A camera head, 2.3 kg without the part described here, rides on four rubber mounts inside a robot cart. This part is the head's floor and joins it to the mounts.

Positions are x, y in mm from its centre:

- Mounts: 20 mm in diameter, M6 threads, at ±80, ±80, screwed from above.
- Head base: 140 x 104 mm, M4 threads in its underside at ±63, ±45.
- Circuit board above the floor, on standoffs with M3 studs 5 mm long, at ±47, -33.
- Leads pass at -46, 6, and under a turning hollow spindle at -8, 4. Both places take a grommet for a 25 mm hole in a 5 mm panel.
- The head must lift out through an opening 198 mm square.
- Sills may shake it with 3 g.
- 50 a year.

Grommets and standoff studs both ask for 5 mm, so that is the thickness. The outline is 186 mm square with 8 mm corners. It covers the mounts, which reach 90 mm from the centre, and passes the opening with 6 mm on each side.

Strength isn't critical. The plate itself adds 0.45 kg, so at 3 g each mount carries 2.75 x 9.81 x 3 / 4 = 20 N, on a lever of 39 mm to the nearest base screw. A strip 20 mm wide sees about 9.4 MPa.

All holes go straight through, so laser-cut aluminium 5052 suits it: clearance holes for M6 and M4, two tapped M3 holes and two 25 mm holes. The M6 places lie outside the head's base, so a driver reaches them from above. The plate is powder-coated with its threads plugged.

The part in build123d (millimetres):

```python
"""Head plate."""

from build123d import *

CLEARANCE = {2: 2.4, 2.5: 2.9, 3: 3.4, 4: 4.5, 5: 5.5, 6: 6.6}
PLATE_T = 5
BOX_HOLE = (25, 19)
DAMPER_AT = 80
HEAD_PLATE = 186
DAMPERS = [(a * DAMPER_AT, b * DAMPER_AT) for a in (-1, 1) for b in (-1, 1)]
BASE_SCREWS = [(a * 63, b * 45) for a in (-1, 1) for b in (-1, 1)]
PAN_AT = (-8, 4)
HEAD_BOARD_AT = (0, -33)
HEAD_BOARD_HOLES = [(-47, 0), (47, 0)]
HEAD_CABLE_HOLES = [(-46, 6), PAN_AT]
DOWN = (Align.CENTER, Align.CENTER, Align.MAX)


def level(z):
    return Pos(0, 0, z)


def holes(face, points, d, depth):
    with Locations(face), Locations(*points):
        Cylinder(d / 2, depth, align=DOWN, mode=Mode.SUBTRACT)


def moved_by(offset, points):
    return [(offset[0] + x, offset[1] + y) for x, y in points]


def block(size, radius, place=(0, 0, 0), mode=Mode.ADD):
    """A block with round upright corners that stands on the place."""
    with BuildSketch(place if isinstance(place, Location) else Pos(place)) as sketch:
        RectangleRounded(size[0], size[1], radius)
    extrude(sketch.sketch, size[2], mode=mode)


HEAD_STANDOFFS = moved_by(HEAD_BOARD_AT, HEAD_BOARD_HOLES)

with BuildPart() as plate:
    block((HEAD_PLATE, HEAD_PLATE, PLATE_T), 8)
    top = level(PLATE_T)
    holes(top, DAMPERS, CLEARANCE[6], PLATE_T)
    holes(top, BASE_SCREWS, CLEARANCE[4], PLATE_T)
    holes(top, HEAD_STANDOFFS, 3, PLATE_T)
    holes(top, HEAD_CABLE_HOLES, BOX_HOLE[0], PLATE_T)

result = plate.part
```
